A robot scrubs pool floors with two driven rollers. Each has a rigid core, and this is the scrubbing surface on it.

- Core: 133.5 mm long between end flanges, tapering from 46 mm across to 43.4. It has two opposite keys, 1.1 mm high, along its length; they narrow from 5.4 mm wide at the thick end to 2.8 at the thin end.
- The sleeve slides on from the thin end and must not creep or turn.
- Roller axis: 43 mm above the pool floor. The housing round it has a radius of 46.2 mm.
- It turns at 120 rpm. Torque reaches 1.3 N·m if the roller jams.
- It has to sweep dirt from tiles, liner and concrete, follow small bumps and not lift the robot.
- Chlorinated or salt water.
- 60,000 a year.

To scrub without lifting the robot, the surface must reach the floor and give way. I use 18 thin blades on a tube, 87 mm across the tips as moulded. The core stretches the tube and moves the tips out by about 0.4 mm. They then overlap the floor by 0.9 mm and clear the housing by 2.3 mm.

Each blade is 1 mm thick and stands 18 mm out. Slits 1.6 mm wide divide it into six or seven fingers, which bend one by one over bumps. The slits are staggered from row to row, so that no strip of floor is missed. They stop 4.5 mm above the tube and leave a continuous root.

The bore follows the core's taper but is 1 mm smaller, so the sleeve grips by its stretch. The keys take the torque: 1.3 N·m / 23.5 mm / 2 = 28 N each, spread over the full length.

TPE is moulded in one shot. Four slides draw outward, and the blades that stand aslant to them bend and slip out.

The model, in build123d:

```python
"""Roller sleeve. z runs along the roller's axis toward the core's thin end; the sleeve starts at z = 3, against the flange at the thick end."""

import math
from build123d import *

X, Y, Z = Vector(1, 0, 0), Vector(0, 1, 0), Vector(0, 0, 1)
SIDES = (1, -1)  # the two keys, at +x and -x


def tan(degrees):
    return math.tan(math.radians(degrees))


WALL = 3
DRAFT = 0.6
ROLLER_R = 43.5
ROLLER_L = 133.5
CORE_D = 46
SLEEVE_D = 51
BLADES, BLADE_T, FINGERS, SLIT, SLIT_R = 18, 1, 6, 1.6, 30


def facing(point, way):
    """The plane at a point that looks along way."""
    way = Vector(way)
    return Plane(point, x_dir=Y if abs(way.X) > 0.9 else X, z_dir=way)


def rod(point, way, length, d, draft=DRAFT):
    """A boss or core pin: d across at point, narrowing along way."""
    if not draft:
        return Solid.make_cylinder(d / 2, length, facing(point, way))
    return Solid.make_cone(d / 2, d / 2 - length * tan(draft), length, facing(point, way))


def hole(point, way, length, d):
    return rod(point, way, length, d, 0)


def rounded(w, l, r=0):
    face = Face.make_rect(w, l)
    return face.fillet_2d(min(r, min(w, l) / 2 - 0.05), face.vertices()) if r else face


def pad(point, way, depth, w, l, r=0, draft=DRAFT):
    """A rib, block or pocket: w by l at point, narrowing along way."""
    face = rounded(w, l, r).moved(Location(facing(point, way)))
    return Solid.extrude_taper(face, Vector(way) * depth, draft) if draft else Solid.extrude(face, Vector(way) * depth)


def core_skin(stretch=0):
    """The tube with its two keys; the sleeve's bore is smaller by its stretch."""
    keys = [pad((s * (CORE_D / 2 - 2), 0, WALL), Z, ROLLER_L, 6.2, 5.4, draft=0.55) for s in SIDES]
    return rod((0, 0, WALL), Z, ROLLER_L, CORE_D - stretch, 0.55).fuse(*keys)


finger, reach = ROLLER_L / FINGERS, ROLLER_R - SLEEVE_D / 2 + 1

def blade(first):
    slits = [pad((SLIT_R + 10, 0, WALL + (k + first) * finger - SLIT / 2), Z, SLIT, 20, 4, draft=0) for k in range(FINGERS) if k + first < FINGERS]
    return pad((ROLLER_R - reach / 2, 0, WALL + 1), Z, ROLLER_L - 2, reach, BLADE_T, draft=0).cut(*slits)

rows = [blade(1), blade(0.5)]
with BuildPart() as sleeve:
    add(hole((0, 0, WALL), Z, ROLLER_L, SLEEVE_D))
    add(core_skin(1), mode=Mode.SUBTRACT)
    add([rows[k % 2].rotate(Axis.Z, 360 * (k + 0.5) / BLADES) for k in range(BLADES)])

result = sleeve.part
```
